A metal box inside the rover's hull shields the board that measures very small ground voltages, and its open top needs a lid that keeps out electrical noise and can be taken off for service. Seen from the box's centre, the rim measures 120 x 150 mm outside with 3 mm corner radii, its walls are 4 mm thick, and four M4 threads, 8 mm deep, lie at ±55.5 and ±70.5 mm; there is no load but vibration, the hull breathes outside air through a vent, so damp and some drips can reach the lid, and 20 are needed a year.

Shielding works only if the lid conducts to the box all round, so it is a flat plate of aluminium 5052 left bare. Paint or anodising would insulate it from the box's 4 mm rim, and bare 5052 stands the damp.

It covers the rim completely, 120 x 150 mm, with the same 3 mm corners, so no edge stands out to catch a cable. At 2 mm the sheet is stiff, but screws in the corners alone, up to 141 mm apart, don't press it onto the rim between them. Where sheet or rim is a tenth of a millimetre out of flat, a slit stays open, long enough to let in the rover's own radio at 868 MHz, with a half wave of 173 mm, and at 2.4 GHz, with 62 mm. So a gasket of soft conductive foam lies under the lid, 1 mm thick and cut to the rim's shape, 4 mm wide with inside corners of 12 mm, with the same four holes. The screws squeeze it by at least half, 0.5 mm, at the corners. Between them a tenth each from sheet and rim leaves 0.5 - 0.2 = 0.3 mm, and since only the foam's own push bows the plate there, it can't lift the plate clear. The foam is plated with tin, because nickel or copper would corrode the bare aluminium in the damp. An M4 x 8 screw still has at least 5 mm in the box's thread, and goes in with medium threadlocker, as foam holds little preload. The four holes are 4.5 mm. Laser cutting gives the outline and holes in one pass, and tumbling takes off the burr that would otherwise cut into the foam.

The model, in OpenSCAD:

```openscad
// Shield cover.

$fn = 96;

clear_4 = 4.5;
thin_sheet = 2;
box_size = [120, 150];
corner_r = 3;
box_screws = [for (i = [-1, 1], j = [-1, 1]) [i * (box_size[0] / 2 - 4.5), j * (box_size[1] / 2 - 4.5)]];
eps = 0.01;

// Round holes through the sheet
module pierce(points, d) {
    for (p = points)
        translate([p[0], p[1], -eps])
            cylinder(d = d, h = thin_sheet + 2 * eps);
}

// It lies on a gasket of conductive foam, 1 thick, which closes the slits between the screws
difference() {
    linear_extrude(thin_sheet)
        offset(r = corner_r)
            square([box_size[0] - 2 * corner_r, box_size[1] - 2 * corner_r], center = true);
    pierce(box_screws, clear_4);
}
```
